This cover closes a window in the rear of a robot's base against coolant spray and carries two circuit boards inside and seven push-buttons. From the window's centre, the base has M6 threads at (±159, ±73) and (±53, ±73) mm; a foam gasket lies in a rebate 334 x 162 mm and must be squeezed from 6 to 4 mm. Board spacers with M3 studs sit at (±115, 53), (0, 53), (±115, -5), (0, -5), (±115, -19), (±115, -53), (±75, -53) and (±15, -53). Rubber button boots with a 3 mm groove, for 12 mm holes, stand at y = -47, every 30 mm from x = -90 to 90, and a finger guard is held by M4 screws at (±108, -47). There is room for 350 x 180 mm, and 800 are made a year.

The boots' grooves ask for 3 mm sheet, so I take 3.04 mm DC01, cut by laser. That thickness also gives six turns of M3 thread and four of M4, enough for light boards and a guard without nuts inside. All sixteen threads go right through the plate, so studs and guard screws are set with a threadlocker that also seals them against the spray.

The plate measures 340 x 168 mm. It overlaps the rebate by 3 mm all round and seats on the base's face, so the gasket's squeeze is set by the 4 mm rebate and not by how hard the screws are turned. Eight 7 mm holes, at most 146 mm apart, spread the foam's push.

The outer edge is broken on the mill, the threads are tapped, and the plate is powder coated with plugs in the threads, as the powder would fill them.

The part in OpenSCAD (millimetres):

```openscad
// Rear cover.

$fn = 96;
eps = 0.01;

PANEL = [170, 84];
PANEL_CORNER = 10;
PANEL_SCREWS = concat(grid(159, 73), grid(53, 73));
PANEL_SHEET = 3.04;

// half length, half width, centre
MEASUREMENT_BOARD = [120, 34, [0, 24]];
BRAKE_BOARD = [120, 22, [0, -36]];
BUTTONS = [for (k = [0:6]) [-90 + 30 * k, -11]];  // the first enables the six others

MEASUREMENT_POSTS = concat(board_corners(MEASUREMENT_BOARD), [for (y = [-29, 29]) [0, y]]);
BRAKE_POSTS = concat(board_corners(BRAKE_BOARD), [for (x = [-75, -15, 15, 75]) [x, -17]]);
GUARD_THREADS = [for (x = [-108, 108]) BUTTONS[3] + [x, 0]];

function grid(half_a, half_b) =
    [[half_a, -half_b], [half_a, half_b], [-half_a, half_b], [-half_a, -half_b]];

function board_corners(board) = grid(board[0] - 5, board[1] - 5);

module holes(d, spots) {
    for (spot = spots)
        translate([spot[0], spot[1], -eps])
            cylinder(d = d, h = PANEL_SHEET + 2 * eps);
}

module panel(thickness) {
    linear_extrude(thickness)
        offset(r = PANEL_CORNER)
            square(2 * (PANEL - [PANEL_CORNER, PANEL_CORNER]), center = true);
}

difference() {
    panel(PANEL_SHEET);
    holes(7, PANEL_SCREWS);

    translate(MEASUREMENT_BOARD[2])
        holes(3, MEASUREMENT_POSTS);

    translate(BRAKE_BOARD[2]) {
        holes(12, BUTTONS);
        holes(3, BRAKE_POSTS);
        holes(4, GUARD_THREADS);
    }
}
```
